Behind a press's belt drive sits a spring-applied brake, and the lid between them is also the face that the brake's disc rubs on. Coordinates are x, z in mm from the screw's axis.

- Drive case, 65 x 114, centred at z 24.5: four M3 screws at x ±28, z -28 and 77; 3 mm dowels at (-28, 33) and (28, 55), standing 4 proud.
- Brake: disc 33 across, body 46, torque 0.5 N m; three M3 screws on a 40 circle at 30, 150 and 270°, reaching 5 in. It must sit true to the 6 mm shaft.
- Cover: two M4 screws at x 0, z 76.7 and -27.7, reaching 4 in.
- Cable grip: M8 x 1 at (18, 28.5).
- With the cover off, a fitter must see the belt run on the 28 mm pulley at z 57.5.
- At most 8 thick. Yearly need: 300.

The rubbing disc decides the material. Anodised aluminium would wear through, so the lid is C45, milled and blackened. At 6 mm thick it also gives the M3, M4 and M8 screws enough thread without inserts. Blackening leaves a film of oil, and oil under the disc would let the brake slip, so the lid is degreased before the brake goes on.

The brake must be true to the shaft, so its threads are cut in the same set-up as the dowel holes. One dowel has a round hole. The other has a slot 4 mm long that points at the first, so the pair fixes the lid without fighting over its spacing.

Two upright slots, 6 mm wide and 20 long, show the belt where it runs onto the pulley and off it. They stand at x ±13.5, from z 40 to 60; between them the pulley's end washer hides the belt. A round window of 36 mm would show no more of the belt, and would let a finger through to it, 23 mm behind the lid's rear face. For a slot up to 6 wide ISO 13857 asks for 10 mm, so with the cover off the belt can be watched as it runs. The shaft passes a 12 mm hole, well inside the disc's 33 mm. The lid's own screw heads are sunk 3.2 mm.

The part in build123d (millimetres):

```python
"""Case lid. Steel, since the brake's disc rubs on it. The dowels centre the brake; two slots show how the belt tracks, and keep fingers off it."""

import functools
import math
from build123d import *

REAR = (0, 1, 0)
RIGHT = (1, 0, 0)
SLIP = 0.02
RUNNING = 0.04
MILLED_EDGE = 0.3
CLEAR = {2.5: 2.9, 3: 3.4, 4: 4.5, 5: 5.5, 8: 9}
COUNTERBORE = {2.5: (5, 2.7), 3: (6, 3.2), 4: (8, 4.4), 5: (9.5, 5.4)}
BODY_AF = 65
FLAT = BODY_AF / 2
SHAFT_D = 10
SHAFT_WAY = SHAFT_D + 2
CASE_W = 65
CASE_H = 114
CASE_R = 2
CASE_MID = CASE_H / 2 - FLAT
LID_T = 6
LID_SCREW_IN = 4.5
LID_WINDOW = (20, 6)  # too narrow for a finger to reach the belt
LID_WINDOW_X = 13.5
LID_WINDOW_Z = 50
LID_DOWELS = [(-28, 33), (28, 55)]
DOWEL_D = 3
DOWEL_SLOT = 4
COVER_H = 112
COVER_SCREW_IN = 3.8
BRAKE_PCD = 40
BRAKE_ANGLES = (30, 150, 270)
BRAKE_CABLE = (28, 28.5)
GRIP_AT = (18, BRAKE_CABLE[1])
GRIP_THREAD = 8


def across(y=0):
    """The plane across the axis at y, with x to the right and its own y upward."""
    return Plane.XZ.offset(-y)


def facing(point, way, x_dir=None):
    """The place at point whose z axis points that way."""
    return Location(Plane(origin=point, z_dir=way, x_dir=x_dir or (REAR if abs(way[0]) == 1 else RIGHT)))


def on_circle(d, angles):
    return [(d / 2 * math.cos(math.radians(a)), d / 2 * math.sin(math.radians(a))) for a in angles]


def on_face(points, y, way, z=0):
    """Places for holes or screws in a face across the axis that looks that way."""
    return [facing((u, y, z + v), way) for u, v in points]


def corners(dx, dz, z=0):
    return [(sx * dx / 2, z + sz * dz / 2) for sx in (-1, 1) for sz in (-1, 1)]


LID_SCREWS = corners(CASE_W - 2 * LID_SCREW_IN, CASE_H - 2 * LID_SCREW_IN, CASE_MID)
COVER_SCREWS = [(0, CASE_MID + s * (COVER_H / 2 - COVER_SCREW_IN)) for s in (-1, 1)]
BRAKE_SCREWS = on_circle(BRAKE_PCD, BRAKE_ANGLES)


@functools.cache
def hole(*steps, point=False, mouth=0):
    """What drills take out below z = 0. Steps are (diameter, depth)."""
    outline, top = [(0, 0)], 0
    for d, depth in steps:
        outline += [(d / 2, -top), (d / 2, -depth)]
        top = depth
    if mouth:
        outline[1:2] = [(steps[0][0] / 2 + mouth, 0), (steps[0][0] / 2, -mouth)]
    with BuildPart() as cutter:
        with BuildSketch(Plane.XZ):
            Polygon(*outline, (0, -top - 0.3 * d * point), align=None)
        revolve(axis=Axis.Z)
    return cutter.part


def counterbored(d, through):
    return hole(COUNTERBORE[d], (CLEAR[d], through))


def case_outline(w, h, r):
    with BuildSketch() as outline:
        with Locations((0, CASE_MID)):
            RectangleRounded(w, h, r)
    return outline.sketch


(x0, z0), (x1, z1) = LID_DOWELS
holes = [([(0, 0)], SHAFT_WAY), ([GRIP_AT], GRIP_THREAD), (BRAKE_SCREWS, 3), (COVER_SCREWS, 4)]
with BuildPart() as lid:
    extrude(across() * case_outline(CASE_W, CASE_H, CASE_R), LID_T, dir=REAR)
    chamfer(lid.edges().filter_by(Plane.XZ), MILLED_EDGE)
    with BuildSketch(across()):
        for points, d in holes:
            with Locations(*points):
                Circle(d / 2)
        with Locations((-LID_WINDOW_X, LID_WINDOW_Z), (LID_WINDOW_X, LID_WINDOW_Z)):
            SlotOverall(*LID_WINDOW, rotation=90)
        with Locations((x0, z0)):
            Circle((DOWEL_D + SLIP) / 2)
        with Locations((x1, z1)):
            SlotOverall(DOWEL_SLOT, DOWEL_D + RUNNING, rotation=math.degrees(math.atan2(z1 - z0, x1 - x0)))
    extrude(amount=LID_T, dir=REAR, mode=Mode.SUBTRACT)
    with Locations(*on_face(LID_SCREWS, LID_T, REAR)):
        add(counterbored(3, LID_T), mode=Mode.SUBTRACT)

result = lid.part
```
